Each rear caster of a 70 kg indoor robot hangs outside an upright 3 mm steel side wall, and this piece carries it. The swivel axis is 74 mm from the wall's outer face. The caster's top plate is 60 by 60 mm, lies 85 mm above the floor, and takes M6 screws from below on a 46 mm square. When the robot is tipped back, each rear caster carries 350 N, and its wheel may touch the floor 18 mm further out than the axis. There is room for 45 mm outward, fore and aft of the axis and for 60 mm above the plate. The space below belongs to the swinging caster. The wall belongs to a chassis that is welded and then painted. 100 are needed a year.

The load acts up to 74 + 18 = 92 mm from the wall, so the root sees 350 × 92 = 32 N m. A flat 3 mm plate 79 mm wide would reach about 270 MPa there and sag by more than 1 mm. Folding both edges up to 40 mm makes a channel with a section modulus near 2,500 mm³, and the stress falls to 13 MPa. The flanges point upward because the caster needs the space below.

The piece is laser cut from S355 steel, so it welds and paints with the chassis. A 30 mm tab enters a slot in the wall and sets height and position before welding. Four 8.7 mm holes on the 46 mm square take clinched M6 nuts, so the caster's screws go in from below without a spanner above.

The model, in build123d:

```python
"""Caster bracket. Its origin is on the swivel's axis; the wall is toward -x."""

import math
from build123d import *

UP = (0, 0, 1)
DOWN = (0, 0, -1)
BOTH = (1, -1)
SHEET = 3  # chassis and brackets; in all sheet the inner bend radius is one thickness
CLINCH = {3: (4.2, 6.3, 1.5), 4: (5.4, 7.9, 2), 5: (6.4, 8.7, 2), 6: (8.7, 11, 4)}  # hole, body, height
WALL_X = 91
WALL_OUT = WALL_X + SHEET
TAB = 30
CASTER_X = 168
CASTER_HOLES = 46
CASTER_CHANNEL = (38, 40, 35)  # half width, height, and reach past the swivel


def slab(x0, x1, y0, y1, z0, z1):
    """A block between these bounds."""
    return Solid.make_box(x1 - x0, y1 - y0, z1 - z0, Plane((x0, y0, z0)))


def seat(at, way):
    """A place whose z points along way."""
    return Location(Plane(at, z_dir=way))


def grid(spacing):
    """The corners of a rectangle about the origin."""
    return [(sx * spacing[0] / 2, sy * spacing[1] / 2) for sx in BOTH for sy in BOTH]


def drill(d, depth, points, way=UP):
    """Flat-bottomed holes into a face that looks along way."""
    with Locations(*[seat(at, way) for at in points]):
        Cylinder(d / 2, depth, align=(Align.CENTER, Align.CENTER, Align.MAX), mode=Mode.SUBTRACT)


def prism(sketch, plane, start, end):
    """A flat sketch laid on a plane and drawn out along its normal."""
    return Compound([Solid.extrude(plane.offset(start) * face, plane.z_dir * (end - start)) for face in sketch.faces()])


def bent(points, thickness=SHEET):
    """The section of a sheet that is bent along this middle line."""
    points = [Vector(*p) for p in points]
    ways = [(b - a).normalized() for a, b in zip(points, points[1:])]
    pairs = list(zip(ways[:1] + ways, ways + ways[-1:]))
    mitres = [Vector(-(a + b).Y, (a + b).X) * (thickness / 2 / (1 + a.dot(b))) for a, b in pairs]
    with BuildSketch(mode=Mode.PRIVATE) as section:
        Polygon(*[p - m for p, m in zip(points, mitres)], *[p + m for p, m in zip(points, mitres)][::-1], align=None)
        for p, m, (a, b) in list(zip(points, mitres, pairs))[1:-1]:
            inward = m * math.copysign(1, a.cross(b).Z)
            fillet(section.vertices().sort_by_distance(p + inward)[0], thickness)
            fillet(section.vertices().sort_by_distance(p - inward)[0], 2 * thickness)
    return section.sketch


root, (half, rise, reach) = WALL_OUT - CASTER_X, CASTER_CHANNEL
with BuildPart() as part:
    add(prism(bent([(-half, rise), (-half, SHEET / 2), (half, SHEET / 2), (half, rise)]), Plane.YZ, root, reach))
    add(slab(root - SHEET, root, -TAB / 2, TAB / 2, 0, SHEET))
    drill(CLINCH[6][0], SHEET, grid((CASTER_HOLES, CASTER_HOLES)), DOWN)

result = part.part
```
